In a hand-cranked sausage stuffer this gear turns a brass nut, which drives an upright screw. The datum is the point where the gear's upright axis crosses the pinion's level one.

- Pinion below the gear's rim: 9 teeth, module 3.25, 20°, 4.55 mm thick on the pitch circle, addendum 0.85 module. It starts 14.5 mm from the gear's axis.
- Reduction: 16 to 9, with about 0.5 mm of backlash.
- Nut: 22 mm outside, knurled, from 22.2 mm below the datum to 26.5 above. It takes all thrust and must not slip in the gear.
- Thrust washer: 22 mm across, 1.5 thick, lies on the nut's top and must stay centred.
- Fixed guides, 21 mm across, end 22.5 mm below and 28 above.
- Greatest torque: 17 N·m.
- Damp, greased, above food; 20,000 a year.

Since the nut takes the thrust, the gear carries only the tooth forces, and moulded PA6-GF30 is a fair choice at this volume. It is moulded round the nut, with a long hub, 27.5 mm across, that grips it almost end to end.

The 16 teeth face down and lie between the hub and a 54 mm rim. The gaps are 5.1 mm on the pitch circle, which leaves teeth of 5.1 mm, broader than the pinion's. They end under a closed disc that ties them together at the back. The addendum is short, 0.6 module, to keep the teeth stubby.

All teeth draw along the axis. Near the hub the plastic above each root would be more than 10 mm thick and would sink, so a round-ended slot in each root cores it out, to a 3.5 mm web over most of its length. Fillets of 0.6 and 1 mm ease the corners where the gaps meet hub and disc.

A 22.4 mm seat, 0.5 mm deep, centres the washer.

The part in CadQuery (millimetres):

```python
"""Bevel gear."""

import cadquery as cq
from math import acos, asin, atan2, cos, hypot, radians, sin, tan

BAR_T = 6
GEAR_ARCH_TOP = 360
SLEEVE_IN = 10
APEX_Z = 316
MODULE, GEAR_TEETH, PINION_TEETH, PRESSURE_ANGLE = 3.25, 16, 9, 20
GEAR_GAP = 5.1
GEAR_ADDENDUM, PINION_ADDENDUM, TIP_PLAY, ROOT_ROUND = 0.6, 0.85, 0.4, 0.6  # in modules
GEAR_D, GEAR_BACK, GEAR_HUB_D, GEAR_HUB_END, GEAR_CAP_D, GEAR_CAP_END = 54, 23, 27.5, -21.5, 34, 27
GEAR_FLOOR, GEAR_EDGE_R = 18.5, 1  # the gaps end under a closed disc
GEAR_WEB, GEAR_LIP, GEAR_SLOT_WIDTHS = 3.5, 1.2, (2.1, 3.6)  # a slot in the root of each gap cores the gear out from below
GEAR_SLOT_FROM, GEAR_ROOT_R, GEAR_TOE_R = 14.6, 1, 0.6  # the teeth meet web, lip and hub in fillets
GEAR_PARTING = GEAR_BACK - 2
THRUST_T = 1.5
THRUST_SEAT_D = 22.4
NUT_D = 22
EDGE = 0.5
DRAFT = 1
LEAN = 0.15
UPPER_FACE_Z = GEAR_ARCH_TOP - BAR_T - SLEEVE_IN
NUT_TO = UPPER_FACE_Z - APEX_Z - THRUST_T  # the mesh is true when the thrust holds the gear up
CONE_L = MODULE * hypot(GEAR_TEETH, PINION_TEETH) / 2


def turned(*profile):
    """A body of revolution about z, from its (radius, z) corners; a third value rounds that corner."""
    body = cq.Workplane("XZ").polyline([corner[:2] for corner in profile]).close().revolve()
    for r, z, radius in (corner for corner in profile if any(corner[2:])):
        body = body.edges("%CIRCLE").filter(
            lambda e: abs(e.radius() - r) < 1e-4 and abs(e.Center().z - z) < 1e-4
        ).fillet(radius)
    return body


def cone_angles(teeth):
    """Pitch, tip and root cone angles of the gear or pinion, in radians."""
    own, mate = (GEAR_ADDENDUM, PINION_ADDENDUM) if teeth == GEAR_TEETH else (PINION_ADDENDUM, GEAR_ADDENDUM)
    pitch = asin(MODULE * teeth / 2 / CONE_L)
    return pitch, pitch + atan2(own * MODULE, CONE_L), pitch - atan2((mate + TIP_PLAY) * MODULE, CONE_L)


def tooth_gap(teeth, width, toe, heel):
    """One gap of a straight bevel gear, toward +x: spherical involute flanks that run to the apex, and a fully rounded root."""
    pitch, tip, root = cone_angles(teeth)
    base = asin(sin(pitch) * cos(radians(PRESSURE_ANGLE)))
    foot = root + atan2(ROOT_ROUND * MODULE, CONE_L)

    def involute(cone):
        if cone < base:
            return 0.2 * (cone - base)  # draft below the base cone
        return acos(cos(cone) / cos(base)) / sin(base) - acos(tan(base) / tan(cone))

    cones = [foot + (tip - foot) * i / 5 for i in range(7)]
    spreads = [width / MODULE / teeth + involute(cone) - involute(pitch) for cone in cones]
    sections = []
    for z in (toe, heel):
        flank = [cq.Vector(z * tan(cone) * cos(a), z * tan(cone) * sin(a), z) for cone, a in zip(cones, spreads)]
        other = [cq.Vector(p.x, -p.y, z) for p in flank]
        left, right = cq.Edge.makeSpline(flank), cq.Edge.makeSpline(other)
        bottom = cq.Edge.makeSpline(
            [flank[0], cq.Vector(z * tan(root), 0, z), other[0]],
            tangents=[left.tangentAt(0) * -1, right.tangentAt(0)],
        )
        peak = cq.Vector(1.2 * z * tan(cones[-1]), 0, z)
        sections.append(cq.Wire.assembleEdges([
            left,
            cq.Edge.makeLine(flank[-1], peak),
            cq.Edge.makeLine(peak, other[-1]),
            right,
            bottom,
        ]))
    return cq.Workplane(obj=cq.Solid.makeLoft(sections, True))


_, tip, _ = cone_angles(GEAR_TEETH)
rim, hub, cap, bore, seat = GEAR_D / 2, GEAR_HUB_D / 2, GEAR_CAP_D / 2, NUT_D / 2, THRUST_SEAT_D / 2

# the slot widens downward by its draft
slot_to = rim - GEAR_LIP
slope = (GEAR_SLOT_WIDTHS[1] - GEAR_SLOT_WIDTHS[0]) / 2 / (slot_to - GEAR_SLOT_FROM)
outlines = []
for depth in (0, GEAR_FLOOR):
    flare = depth * tan(radians(DRAFT / 2))
    z = GEAR_BACK - GEAR_WEB - depth
    half = [(x, GEAR_SLOT_WIDTHS[0] / 2 + slope * (x - GEAR_SLOT_FROM) + flare * hypot(1, slope))
            for x in (GEAR_SLOT_FROM - flare, slot_to + flare)]
    corners = [(x, -y) for x, y in half] + half[::-1]
    outlines.append(cq.Wire.makePolygon([cq.Vector(x, y, z) for x, y in corners], close=True))
slot = cq.Workplane(obj=cq.Solid.makeLoft(outlines, True)).edges("not <Z").fillet(GEAR_ROOT_R)

hub_cone = cq.Workplane(obj=cq.Solid.makeCone(hub, hub + LEAN, GEAR_FLOOR)).rotate((0, 0, 0), (0, 0, 1), 180)
gap = tooth_gap(GEAR_TEETH, GEAR_GAP, hub / 2 / tan(tip), GEAR_FLOOR).cut(hub_cone)
gap = gap.faces("%CONE").edges().sort(lambda e: e.Center().z)[2:].fillet(GEAR_TOE_R)
gap = gap.faces(">Z").edges("%BSPLINE").fillet(GEAR_ROOT_R)

places = cq.Workplane("XY").polarArray(0, 0, 360, GEAR_TEETH)
gear = (
    turned((hub - 1, (hub - 1) / tan(tip)), (rim - LEAN, (rim - LEAN) / tan(tip)), (rim, GEAR_PARTING),
           (rim, GEAR_BACK, GEAR_EDGE_R), (hub - 1, GEAR_BACK))
    .cut(places.eachpoint(gap.val()))
    .cut(places.eachpoint(slot.val()))
    .union(turned((bore, GEAR_HUB_END), (hub - 2 * LEAN, GEAR_HUB_END, EDGE), (hub + LEAN, GEAR_BACK), (cap, GEAR_BACK),
                  (cap - LEAN, GEAR_CAP_END, EDGE), (seat, GEAR_CAP_END), (seat, NUT_TO), (bore, NUT_TO)))
)

result = gear
```
